Design the frame that holds a 0.5 mm, 180 micron polyester mesh flat across a pool robot's tub. No water may go round it. Owners lift it out to rinse it.

Origin: the tub's middle, at rim height. The rim is 3 thick. Its outer edge is an oval of arcs, 334 (y) by 259, with radii 182 (ends), 96 (corners) and 697 (sides), cut by flats at x ±121.5 between y ±53.

A box, 99.5 × 131.5 with 16 mm corners, passes through the middle, tilting, so keep 3 mm clear. Landing at z +2: the box's apron, 5.5 to 7.5 mm outside it, with round screw bosses that reach out to 11; the lid's ring, 4.5 to 6 inside the oval; and at the flats the lid's ledge, from x ±115 outward. Two drain chutes, 70 wide inside 1.5 mm walls that rise to the rim, run outward from y ±151 and must get filtered water only. Inboard, 20 mm is free above, save in two kinds of place. Screw heads under the box's four ears, at (±66, ±66), leave 11. The lid's thin ribs come down to z +2: at x ±37 from y ±139 outward, at y ±24 from x ±100 outward, and outward from (±84, ±114) and (±104, ±83). 50,000 a year.

The frame has to be a flat gasket face as much as a mesh holder. I mould it in PP directly over the cut mesh, so there is no glued edge to leak or peel. PP is tough and bears chlorine.

The plate is 2 thick, which puts its top where apron and ring land. A 12 mm band follows the rim and a 10 mm band surrounds the box opening, so both landings lie on solid plastic. Eight spokes, 7 wide with ribs 4 high, tie the two bands and split the mesh into panes.

A lip 4 deep drops inside the tub with 0.4 clearance to centre the frame, and it is cut away at the chutes. Over each chute is an open port. It lies on the clean side, so what drains has already passed the mesh. The box opening keeps 3 mm of room, has a bevelled top edge to guide the box back in, and is stiffened by a short collar below. Two upright grips, 14 high, serve for lifting.

The model, in FreeCAD:

```python
"""Filter frame. Its underside, at z = 0, lies on the tub's rim and the chutes' walls. The lid's ring and the box's apron shut on its top.
Constants that end in _Z, and the z that the outlines take, are heights above the pool floor, which lies 80 below the rim."""

import FreeCAD as App
import Part
from FreeCAD import Vector
import math

DRAFT = 1.0  # degrees, on bosses and walls
HALF_WIDTH, HALF_LENGTH = 132.5, 170
NOSE_R, CORNER_R, FLANK_R = 185, 99, 700
PLAN = (HALF_WIDTH, HALF_LENGTH, NOSE_R, CORNER_R, FLANK_R)
TUB_WALL = 3
TUB_INSET = 3
RIM_Z = 80
FLANK_X, FLANK_HALF_TOP, FLANK_EDGE_R = 121.5, 53, 3
CHUTE_Y, CHUTE_HALF, CHUTE_WALL = 151, 35, 1.5  # a drain chute's inner end, half width and wall
FILTER_SPOKES, GRIP_Y, GRIP_Z = [(0, 64, 110), (55, 88, 136), (90, 80, 147), (125, 88, 136)], 116, 96  # heading; where its rib starts and ends
FRAME_T, MESH_T, FRAME_BAND, COLLAR_GAP = 2, 0.5, 12, 3
FRAME_Z = RIM_Z + FRAME_T
BOX = (100, 132)
BOX_R = 16
BOX_DRAFT = 1.2
BOX_TOP_Z = 94


def slope(degrees):
    return math.tan(math.radians(degrees))


def polar(radius, heading):
    a = math.radians(heading)
    return Vector(radius * math.cos(a), radius * math.sin(a), 0)


def turned(shape, heading):
    return shape.rotated(Vector(0, 0, 0), Vector(0, 0, 1), heading)


def pair(shape, heading=0):
    """The shape at this heading, and again on the opposite side."""
    return [turned(shape, heading), turned(shape, heading + 180)]


def arc(centre, radius, start, end):
    return Part.Arc(*[centre + polar(radius, a) for a in (start, (start + end) / 2, end)]).toShape()


def joined(*edges):
    """A face bounded by these edges and the straight lines between them."""
    border = []
    for edge, following in zip(edges, edges[1:] + edges[:1]):
        border += [edge, Part.makeLine(edge.Vertexes[-1].Point, following.Vertexes[0].Point)]
    return Part.Face(Part.Wire(border))


def rectangle(length, width):
    return Part.makePlane(length, width, Vector(-length / 2, -width / 2, 0))


def rounded_rectangle(length, width, radius):
    x, y = length / 2 - radius, width / 2 - radius
    return joined(arc(Vector(x, y, 0), radius, 0, 90), arc(Vector(-x, y, 0), radius, 90, 180),
                  arc(Vector(-x, -y, 0), radius, 180, 270), arc(Vector(x, -y, 0), radius, 270, 360))


def slot(length, width):
    """A slot along y."""
    radius = width / 2
    y = length / 2 - radius
    return joined(arc(Vector(0, y, 0), radius, 0, 180), arc(Vector(0, -y, 0), radius, 180, 360))


def tapered(start, end, height):
    """The solid between two outlines, the second of them raised by height."""
    return Part.makeLoft([start.OuterWire, end.OuterWire.translated(Vector(0, 0, height))], True, True)


def oval(half_width, half_length, nose_r, corner_r, flank_r):
    """Eight arcs that run into each other."""
    nose, flank = Vector(0, half_length - nose_r, 0), Vector(half_width - flank_r, 0, 0)
    span, a, b = (nose - flank).Length, flank_r - corner_r, nose_r - corner_r
    # The headings at which the flank runs into its corner, and the corner into its nose
    side = math.degrees(math.atan2(nose.y, -flank.x) + math.copysign(math.acos((a * a + span * span - b * b) / (2 * a * span)), b))
    corner = flank + polar(a, side)
    end = math.degrees(math.atan2((corner.y - nose.y) / b, corner.x / b))
    half = [arc(flank, flank_r, -side, side), arc(corner, corner_r, side, end),
            arc(nose, nose_r, end, 180 - end), arc(Vector(-corner.x, corner.y, 0), corner_r, 180 - end, 180 - side)]
    return Part.Face(Part.Wire(half + [turned(edge, 180) for edge in half]))


def plan(inset):
    return oval(*(size - inset for size in PLAN))


def box_plan(grow, z=BOX_TOP_Z):
    """The sealed box's outline at height z, grown all round."""
    grow -= (BOX_TOP_Z - z) * slope(BOX_DRAFT)
    return rounded_rectangle(BOX[0] + 2 * grow, BOX[1] + 2 * grow, BOX_R + grow)


def drafted_box(grow, z, depth, draft):
    """The box's outline at height z, carried down and narrowed by its draft."""
    solid = tapered(box_plan(grow, z), box_plan(grow - depth * slope(draft), z), -depth)
    return solid.translated(Vector(0, 0, z - RIM_Z))


def flank_plan(inset, grow=0):
    """The flat that is set into each flank, with its ramps."""
    x = FLANK_X - inset - grow
    y = FLANK_HALF_TOP + 0.4 * inset + grow * slope(22.5)
    radius = FLANK_EDGE_R + inset + grow
    centre_y = y - radius * slope(22.5)
    return joined(arc(Vector(x + radius, centre_y, 0), radius, 135, 180),
                  arc(Vector(x + radius, -centre_y, 0), radius, 180, 225),
                  Part.makeLine(Vector(x + 25, -y - 25, 0), Vector(x + 25, y + 25, 0)))


def chute_plan(grow):
    """The drain chutes at nose and tail, carried on outward."""
    chute = rounded_rectangle(2 * (CHUTE_HALF + grow), 40, 2 + grow)
    return pair(chute.translated(Vector(0, CHUTE_Y - grow + 20, 0)))


def rim_plan(inset):
    """The tub's outline at its rim."""
    return plan(TUB_INSET + inset).cut(pair(flank_plan(inset)))


def drafted_rim(inset, height, draft):
    """The rim's outline, carried up or down and narrowed by its draft."""
    shrink = abs(height) * slope(draft)
    body = tapered(plan(TUB_INSET + inset), plan(TUB_INSET + inset + shrink), height)
    flat = tapered(flank_plan(inset), flank_plan(inset, shrink), height)
    return body.cut(pair(flat))


def make_filter_mesh():
    """Polyester mesh of 180 micron"""
    mesh = rim_plan(TUB_WALL + 3).cut([box_plan(COLLAR_GAP + 4, RIM_Z)] + chute_plan(CHUTE_WALL))
    return mesh.extrude(Vector(0, 0, MESH_T))


spokes = [turned(rectangle(2 * HALF_LENGTH, 7), heading) for heading, _, _ in FILTER_SPOKES]
panes = rim_plan(0.9 + FRAME_BAND).cut([box_plan(13, RIM_Z)] + chute_plan(8) + spokes)
# Ports let filtered water down into the drain chutes
ports = [rim_plan(TUB_WALL + 4).common(chute) for chute in chute_plan(0)]
frame = rim_plan(0.9).cut([panes] + ports).extrude(Vector(0, 0, FRAME_T))

# A lip finds the tub; it leaves room for the chutes
lip = drafted_rim(TUB_WALL + 0.4, -4, 6)
lip = lip.cut(drafted_rim(TUB_WALL + 2.4, 4, 2).translated(Vector(0, 0, -4)))
gap = 2 * (CHUTE_HALF + CHUTE_WALL + 1.5)
room = tapered(rectangle(gap, 3 * HALF_LENGTH), rectangle(gap - 2 * 4 * slope(5), 3 * HALF_LENGTH), 4)
lip = lip.cut(room.translated(Vector(0, 0, -4)))

# A short collar stiffens the opening; it stands well clear of the box
collar = drafted_box(COLLAR_GAP + 2, RIM_Z, 3, 2)
frame = frame.fuse([lip, collar]).removeSplitter()
frame = frame.cut(drafted_box(COLLAR_GAP, FRAME_Z, 6, BOX_DRAFT))
frame = frame.cut(drafted_box(COLLAR_GAP + 0.6, FRAME_Z, 1.2, 35))

# Ribs on the spokes, and two grips
ribs = []
shrink = 2 * 4 * slope(DRAFT)
for heading, start, end in FILTER_SPOKES:
    rib = tapered(rectangle(end - start, 1.6), rectangle(end - start - shrink, 1.6 - shrink), 4)
    ribs += pair(rib.translated(Vector((start + end) / 2, 0, FRAME_T)), heading)
shrink = 2 * (GRIP_Z - FRAME_Z) * slope(DRAFT)
grip = tapered(slot(30, 2.4), slot(30 - shrink, 2.4 - shrink), GRIP_Z - FRAME_Z)
grips = pair(grip.translated(Vector(0, GRIP_Y, FRAME_T)))
frame = frame.fuse(ribs + grips).removeSplitter()

frame = frame.cut(make_filter_mesh())

result = frame.removeSplitter()
Part.show(result)
```
